- Double-acting piston in a 25 mm bore, 25 mm stroke, up to 8 bar; 393 N on its full face. It also carries the position magnet and the end-stop cushions.
- Datum: the face away from the rod, Z = 0.
- The bore's end walls are 46 mm apart, and a cushion stands 1.5 mm proud of each piston face.
- Rod: 11.985 mm, its end at Z 11.5, tapped M6, sealed by a 6.5 x 1 O-ring. Screw M6 x 16, head 10 x 6 mm.
- Cushions: 19.9 mm, with a 20.8 x 1 mm bead at the inner end, 2.5 mm of their height inside the piston.
- Seal: 25 x 18 x 2.4.
- Magnet ring: 21.5 x 17 x 4. Slit wear ring over it: 24.8 x 22 x 5.8.
- Filtered air, -10 to 60 °C.
- Needed: 6,000 a year.

Taking the stroke and two cushions from the 46 mm space leaves 18 mm of piston, and everything has to share it. I stack the magnet under the wear ring: a 17 mm groove, 4.15 mm wide, inside a 22 mm groove, 6 mm wide. Side by side the two would need over 4 mm more.

It is turned from 6061-T6. Outside, grooves and rod seat come from one chucking, so they run true to each other. The body is 24.4 mm, 0.3 mm clear of the bore all round, which leaves the running contact to the wear ring.

Each face has a 20 mm nest, 2.5 mm deep, with a 21 mm undercut that holds the cushion's bead. The thinnest wall, between that undercut and the seal groove, is just under 1 mm. The rod sits 4 mm deep below the nest floor. The screw clamps it through a 5 mm web, and its head is sunk 6.5 mm, clear of the end wall.

CAD program (CadQuery, mm):

```python
"""Piston."""

import cadquery as cq

LEAD = 0.3  # lead-in of the nests and the rod seat, and chamfer of the outer edges
TIE_CLEAR = 6.4
ROD_RING_SEAT = (8.8, 0.8)
ROD_SEAT_D = 12.04
PISTON_D, PISTON_L = 24.4, 18
SEAL_AT = 4.8
SEAL_ROOT = 18
SEAL_GROOVE_W = 2.65
BAND_AT = 11.5
BAND_ROOT = 22
BAND_GROOVE_W = 6
MAGNET_ROOT = 17
MAGNET_GROOVE_W = 4.15
PISTON_GROOVES = [(BAND_AT, BAND_ROOT, BAND_GROOVE_W), (BAND_AT, MAGNET_ROOT, MAGNET_GROOVE_W), (SEAL_AT, SEAL_ROOT, SEAL_GROOVE_W)]
NEST_D, NEST_DEEP, UNDERCUT_D, UNDERCUT_W = 20, 2.5, 21, 1.1  # holds a cushion
PISTON_SEAT = 6.5
PISTON_SINK_D = 11
PISTON_SINK = 6.5


def led_in(d, depth, lead=LEAD):
    """A hole with a 45 degree lead-in."""
    return (
        cq.Workplane("XZ")
        .polyline([(0, 0), (d / 2 + lead, 0), (d / 2, -lead), (d / 2, -depth), (0, -depth)])
        .close()
        .revolve(360, (0, 0), (0, 1))
    )


piston = cq.Workplane("XY").circle(PISTON_D / 2).extrude(PISTON_L).edges("%CIRCLE").chamfer(LEAD)
for z, root, width in PISTON_GROOVES:
    piston = piston.cut(
        cq.Workplane("XY", origin=(0, 0, z - width / 2)).circle(PISTON_D).circle(root / 2).extrude(width)
    )

undercut = cq.Workplane("XY", origin=(0, 0, -NEST_DEEP)).circle(UNDERCUT_D / 2).extrude(UNDERCUT_W)
nest = led_in(NEST_D, NEST_DEEP).union(undercut)
piston = piston.cut(nest.mirror("XY")).cut(nest.translate((0, 0, PISTON_L)))

piston = (
    piston.faces("<Z")
    .workplane(origin=(0, 0, 0))
    .cboreHole(TIE_CLEAR, PISTON_SINK_D, PISTON_SINK)
    .cut(led_in(ROD_SEAT_D, PISTON_SEAT - NEST_DEEP).translate((0, 0, PISTON_L - NEST_DEEP)))
    .faces(">Z")
    .workplane(offset=-PISTON_SEAT, origin=(0, 0, 0))
    .hole(*ROD_RING_SEAT)
)

result = piston
```
